- Three phase leads, each 2.6 mm over the insulation and 4 mm apart in a row, pass from a terminal box into a motor. This part keeps them off the metal edges.
- Datum: the flat outer face of the motor's wall. The leads cross it at right angles.
- Wall: slot 14 × 6 mm with round ends. It is 2.5 mm thick at the slot's middle and 2.9 mm at its ends, because the inside is curved.
- Box floor: 4.2 mm thick, lying on the datum face. Its opening is at least 16.7 × 8.7 mm and concentric with the slot.
- Under the slot, inside the motor, the edge of a circuit board lies 5 mm below the datum.
- It goes in from outside before the box is fitted, and must stay put while the leads are drawn through.
- 110 °C, with vibration.
- 10,000 a year.

At 110 °C, and with a bead that must squeeze through a slot, silicone is the natural choice. The same softness lets the bead be stripped out of a simple mould.

The neck fills the 14 × 6 slot and is 3.1 mm long, just over the thickest part of the wall. Below it a bead stands out 0.5 mm all round and snaps in under the wall; its end is chamfered so that it starts easily. It reaches 4.1 mm below the datum, which leaves 0.9 mm to the circuit board.

Above the wall a head of 16 × 8 mm stops the grommet from falling through. Its rim, 1 mm thick, rises to 4.5 mm, so it lines the box floor's opening and ends 0.3 mm above it. Inside the rim the head is only 1.5 mm thick, which leaves the leads free to spread. The three holes match the leads at 2.6 mm, with 1.4 mm of rubber between them.

The part in OpenSCAD (millimetres):

```openscad
// Lead grommet. Lines the slot in the motor's wall and the opening in the box floor, and keeps the phase leads apart; its head lies on z = 0, the wall's outer face, and its bead snaps in under the wall.

$fn = 96;
eps = 0.01;

WINDOW_W = 14;
WINDOW_L = 6;
GROMMET_RIM = 1;
GROMMET_HEAD = 1.5;
GROMMET_COLLAR = 4.5;
GROMMET_NECK = 3.1;
GROMMET_BEAD = 0.5;
GROMMET_PITCH = 4;
LEAD_D = 2.6;
PHASES = [1, 0, -1];  // places of the leads U, V and W along the slot, in pitches

bead_h = 2 * GROMMET_BEAD;
bead_chamfer = 1.4 * GROMMET_BEAD;
bottom = -GROMMET_NECK - bead_h;

module at_slot_ends() {
    for (side = [-1, 1])
        translate([side * (WINDOW_W - WINDOW_L) / 2, 0, 0])
            children();
}

module grommet_outline(grow) {
    hull()
        at_slot_ends()
            circle(r = WINDOW_L / 2 + grow);
}

module head() {
    difference() {
        linear_extrude(GROMMET_COLLAR)
            grommet_outline(GROMMET_RIM);
        translate([0, 0, GROMMET_HEAD])
            linear_extrude(GROMMET_COLLAR)
                grommet_outline(0);
    }
}

// runs on into the head and the bead
module neck() {
    translate([0, 0, -GROMMET_NECK - eps])
        linear_extrude(GROMMET_NECK + 2 * eps)
            grommet_outline(0);
}

module bead() {
    r = WINDOW_L / 2 + GROMMET_BEAD;
    translate([0, 0, bottom])
        hull()
            at_slot_ends() {
                cylinder(h = bead_chamfer, r1 = r - bead_chamfer, r2 = r);
                translate([0, 0, bead_chamfer])
                    cylinder(h = bead_h - bead_chamfer, r = r);
            }
}

difference() {
    union() {
        head();
        neck();
        bead();
    }
    for (side = PHASES)
        translate([side * GROMMET_PITCH, 0, bottom - 1])
            cylinder(h = GROMMET_COLLAR - bottom + 2, d = LEAD_D);
}
```
